Two flat plates, one on each side of a gripper's body, carry the pins on which its jaws turn. One design serves both sides.

Datum: midway between the upper two screws.

- Body: 36 mm wide, 18 mm thick. M3 threads lie 12.5 mm left and right, at the datum's height and 38 mm lower. The body ends 47 mm below the datum, and a ledge stands 10 mm above it.
- Jaw pins: 5 mm, turning in the plates, 9 mm left and right and 97 mm down. They stand out 3 mm past the body's faces.
- The jaws' gripping faces start 119 mm down and must stay free.
- Screw heads may not stand out.
- Loads: 430 N per pin in the plates' plane, shared by both plates. In a jam, the jaws push one plate outward with 201 N at the pins' height.
- 600 a year.

The jam sets the thickness. The jaws lean on one plate, which takes the whole 201 N at the pins. This pushes it off the body, so the lower screws hold it, 59 mm above the pins. That is 11.9 N m. Of the 54 mm³ of a 36 × 3 mm section, the sunk holes leave 38 mm³, so the stress is about 310 MPa. Normalised C45, which yields at 340 MPa, carries that with little to spare. Three millimetres also brings the outer face level with the pin ends and gives the M3 heads room to sink flush.

The pins turn in the plates, so I choose C45 over mild steel. A pin presses with 215 N on 5 × 3 mm, or 14 MPa. The outline is laser cut, and the pin holes are then reamed to 5.1 mm for a running fit.

The plate is as wide as the body. It starts 0.5 mm under the ledge and ends 108 mm below the datum, 11 mm above the gripping faces. That leaves 8 mm of metal below the pin holes.

Two upright slots, 5 × 26 mm, lie above the pins. The pattern is symmetrical, so the same plate fits front and back.

The model, in build123d:

```python
"""Support plate. The origin is 62 mm above the datum, in the face that lies on the body; y runs up and z outward."""

import functools
import itertools
import math
from typing import NamedTuple
from build123d import *

DOWN = (0, 0, -1)
SIDES = (-1, 1)
G18 = 9.73  # pipe thread G1/8, ISO 228
PG7 = 12.5  # gland thread Pg 7, DIN 40430
COARSE = {3: 0.5, 4: 0.7, 5: 0.8, 6: 1, 8: 1.25, 10: 1.5, 16: 2, G18: 0.907, PG7: 1.27}
CLEAR = {3: 3.4, 4: 4.5, 5: 5.5, 6: 6.6, 8: 9, 10: 11, 16: 17}
SUNK_HEAD = 2.24  # ISO 10642: head over thread
DRILL_POINT = 140
LEAD_IN = 0.5  # at the mouth of each fit
TAP_RUN = 3  # pitches of plain hole under a blind thread


class Bore(NamedTuple):
    """A hole that starts at a point and runs the given way: drilled, tapped, reamed, sunk, flat (a counterbore) or seat (a fit)."""

    kind: str
    at: tuple
    way: tuple
    d: float
    depth: float
    blind: bool = False
    fine: float = 0

    @property
    def pitch(self):
        return self.fine or COARSE[self.d]

    @property
    def core(self):
        return round(self.d - self.pitch, 1)

    def point(self, depth):
        return tuple(a + w * depth for a, w in zip(self.at, self.way))


def bores(kind, spots, way, d, depth=0, blind=False, fine=0):
    return [Bore(kind, spot, way, d, depth, blind, fine) for spot in spots]


@functools.cache
def hole_shape(hole):
    """What a hole takes away, from z = 0 upward."""
    rows = [(hole.d, 0), (0, hole.d / 2)] if hole.kind == "sunk" else [(hole.d, 0), (hole.d, hole.depth)]
    if hole.kind in ("seat", "reamed"):
        rows[:1] = [(hole.d + 2 * LEAD_IN, 0), (hole.d, LEAD_IN)]
    if hole.blind and hole.kind == "tapped":
        rows += [(hole.core, hole.depth), (hole.core, hole.depth + TAP_RUN * hole.pitch)]
    if hole.kind != "sunk":
        rows += [(0, rows[-1][1] + hole.blind * rows[-1][0] / 2 / math.tan(math.radians(DRILL_POINT / 2)))]
    with BuildPart() as shape:
        revolve(half_section(rows, [(0, 0)]), Axis.Z)
    return shape.part


def cut_holes(holes):
    """Cuts a table of holes into the piece that is being built, each pattern of like holes at once."""
    for like, pattern in itertools.groupby(holes, lambda hole: hole._replace(at=None, way=None)):
        with Locations(*[Plane(hole.at, z_dir=hole.way) for hole in pattern]):
            add(hole_shape(like), mode=Mode.SUBTRACT)


def half_section(outside, inside=None):
    """The half section of a turned piece, from (diameter, z) points that rise in z."""
    inside = inside or [(0, outside[0][1]), (0, outside[-1][1])]
    with BuildSketch(Plane.XZ) as half:
        Polygon(*[(d / 2, z) for d, z in outside + inside[::-1]], align=None)
    return half.sketch


def panel(plane, x, y, radius=0):
    """A rectangle between the given limits."""
    with BuildSketch(plane) as flat:
        with Locations((sum(x) / 2, sum(y) / 2)):
            RectangleRounded(x[1] - x[0], y[1] - y[0], radius) if radius else Rectangle(x[1] - x[0], y[1] - y[0])
    return flat.sketch


def about(size, middle=0):
    return (middle - size / 2, middle + size / 2)


GRIP_HEAD_H = 52
GRIP_W = 36
CHEEK_T, CHEEK_END, CHEEK_SCREWS = 3, -170, [(s * 12.5, z) for s in SIDES for z in (-62, -100)]
CHEEK_SLOT_X, CHEEK_SLOT_Z, CHEEK_SLOT_W, CHEEK_SLOT_L = 8, -137, 5, 26
JAW_PIVOT, JAW_PIN_D = (9, -159), 5
CHEEK_HOLES = [
    *[Bore(kind, (x, z, CHEEK_T), DOWN, d, CHEEK_T) for kind, d in (("drilled", CLEAR[3]), ("sunk", 3 * SUNK_HEAD)) for x, z in CHEEK_SCREWS],
    *bores("reamed", [(s * JAW_PIVOT[0], JAW_PIVOT[1], CHEEK_T) for s in SIDES], DOWN, JAW_PIN_D + 0.1, CHEEK_T),
]

with BuildPart() as plate:
    with BuildSketch() as outline:
        add(panel(Plane.XY, about(GRIP_W), (CHEEK_END, -GRIP_HEAD_H - 0.5), 2))
        with Locations(*[(s * CHEEK_SLOT_X, CHEEK_SLOT_Z) for s in SIDES]):
            SlotOverall(CHEEK_SLOT_L, CHEEK_SLOT_W, rotation=90, mode=Mode.SUBTRACT)
    extrude(amount=CHEEK_T)
    cut_holes(CHEEK_HOLES)

result = plate.part
```
